Dirty air passes from a robot vacuum's deck up into its removable dust bin, and the joint between them must not leak. The opening is 16 × 60 mm with 3.5 mm corners, in both parts. With the bin in place, 2.1 mm remain between the deck's raised land and the bin's floor. The bin's flat floor reaches only about 2.4 mm past the opening's front edge, and another seal begins 4.1 mm behind its rear edge. The owner sets the bin down from above by hand, many times a year, so the joint must close under light force. 200,000 robots a year need one each.

Soft foam takes up the scatter of two mouldings and closes under a light push, so the seal is a ring die cut from 3 mm sheet. In the 2.1 mm gap it is squeezed by 0.9 mm, or 30%. That is enough to seal while the bin still seats by hand.

The hole matches the 16 × 60 mm opening, so no foam stands in the dirt stream. The ring is 3.2 mm wide, which keeps 0.9 mm from the seal behind. In front, the last 0.8 mm lies beyond the bin's flat floor and does little, so the working width there is 2.4 mm. I accept that in return for an even ring that isn't flimsy to handle.

The part in CadQuery (millimetres):

```python
"""Throat seal."""

import cadquery as cq

THROAT = (-37.5, -21.5, -30, 30, 3.5)  # where the air goes up into the bin: sides and corner radius
GROW = 3.2
THICK = 3


def rect(x0, x1, y0, y1, r, grow=0):
    """A rectangle from its sides, with corner radius r."""
    return (
        cq.Sketch()
        .push([((x0 + x1) / 2, (y0 + y1) / 2)])
        .rect(x1 - x0 + 2 * grow, y1 - y0 + 2 * grow)
        .reset()
        .vertices()
        .fillet(r + grow)
        .reset()
    )


seal = cq.Workplane("XY").placeSketch(rect(*THROAT, GROW)).extrude(THICK)
opening = cq.Workplane("XY").placeSketch(rect(*THROAT)).extrude(THICK)

result = seal.cut(opening)
```
